The spindle lock of a dividing head is worked by a lever that must put at least 11 N m on a screw with no more than 150 N from the hand. It fits a 12 mm hole in the screw's hub, which slants 38° up from square to the screw's axis and holds about 20 mm of its length, from 5 mm behind the axis; the end of an M8 screw presses on it there. The hand holds a bought tapered knob, 42 mm long, with an M10 thread 18 mm deep. The lever meets coolant and wet hands, and 600 are made each year.

Torque fixes the length. At 150 N, 11 N m needs a radius of 73 mm, and since the lever rises at 38° that is 93 mm measured along it. I put the knob's shoulder 78 mm along it from the screw's axis, so the middle of the knob is at 99 mm and 150 N gives 11.7 N m.

It is a plain turned bar of C45, satin chromed. The 11.96 mm diameter slides into the 12 mm hole and runs 5 mm past the axis, to the bottom of the hold. There is no head or thread at that end, because the M8 screw grips it.

Where it leaves the hub, 150 N at 83 mm bends it at about 75 MPa. The 7.6 mm run-out groove behind the M10 thread sees much the same, so neither place is wasteful. The thread is 16 mm long, 2 mm short of the knob's, so the knob seats on the shoulder.

CAD program (OpenSCAD, mm):

```openscad
// Clamp lever.

$fn = 96;

ROD_D = 12;
ROD_IN = 5;
ROD_L = 78;
KNOB_M = 10;
PITCH = [[4, 0.7], [5, 0.8], [6, 1], [8, 1.25], [10, 1.5]];  // ISO 261

// Diameter and width of the groove in which a thread runs out.
function relief(m, pitch) = [m - 1.6 * pitch, 2 * pitch];

// The half section of the turned piece, as [radius, z].
module clamp_lever_section() {
    rod_r = (ROD_D - 0.04) / 2;
    knob_r = KNOB_M / 2;
    top = ROD_L + 16;
    groove = relief(KNOB_M, lookup(KNOB_M, PITCH));

    polygon([
        [0, -ROD_IN],
        [rod_r - 0.5, -ROD_IN],
        [rod_r, -ROD_IN + 0.5],
        [rod_r, ROD_L],
        // The run-out groove at the shoulder
        [groove[0] / 2, ROD_L],
        [groove[0] / 2, ROD_L + groove[1]],
        [knob_r, ROD_L + groove[1]],
        [knob_r, top - 1],
        [knob_r - 1, top],
        [0, top]
    ]);
}

module lever() {
    rotate_extrude() clamp_lever_section();
}

lever();
```
